A laser's optical barrel pokes through a thin plate inside a sealed head and has to be locked there. Distances count forward from the plate's front face.

- The plate is 1.5 mm thick with a 42.3 mm hole. Behind it the barrel has a 48 mm flange.
- The barrel's nose carries an M42 x 0.75 thread and ends at 3 mm.
- A second ring, with the same outside thread and 3 mm thick, holds the lens. It has to sit on the nose's end, with nothing else there to screw it into.
- A window's inner face is at 8 mm. Screw heads stand 42 mm or more from the centre.
- It must come off again for cleaning, and shouldn't glint.

Make 200 a year.

One thread can do both jobs. An M42 x 0.75 ring, 6.5 mm high, grips the barrel's nose over its first 3 mm and pulls the flange against the plate. The next 3 mm of the same thread receive the lens's own ring. That leaves 0.5 mm above it and 1.5 mm to the window.

The outside is 55 mm, so the ring bears on the plate well beyond the 42.3 mm hole and is wide enough to hold by hand. With a fine thread and hardly any load, 6061 is plenty. It is turned from bar and anodised black against stray light.

A hole in the side, 2 mm wide and 2 mm deep, takes a hook spanner for the last turn. Both ends of the thread are chamfered 0.4 mm so that it starts easily.

The part in OpenSCAD (millimetres):

```openscad
/* Lens ring. */

$fn = 192;

RING_D = 55;
RING_H = 6.5;
RING_THREAD = 42;
SPANNER_HOLE = [2, 2];  // diameter, depth

inner = RING_THREAD / 2;
outer = RING_D / 2;
chamfer = 0.4;
rounding = 1;
eps = 0.01;

// A closed outline of (radius, height) points, to be revolved about z.
module half_section() {
    polygon(concat(
        [[inner + chamfer, 0], [outer, 0]],
        [for (a = [0 : 5 : 90])
            [outer - rounding + rounding * cos(a), RING_H - rounding + rounding * sin(a)]],
        [[inner + chamfer, RING_H], [inner, RING_H - chamfer], [inner, chamfer]]
    ));
}

difference() {
    rotate_extrude() half_section();

    // for a hook spanner
    translate([0, outer, RING_H / 2])
        rotate([-90, 0, 0])
            translate([0, 0, -SPANNER_HOLE[1]])
                cylinder(d = SPANNER_HOLE[0], h = SPANNER_HOLE[1] + eps);
}
```
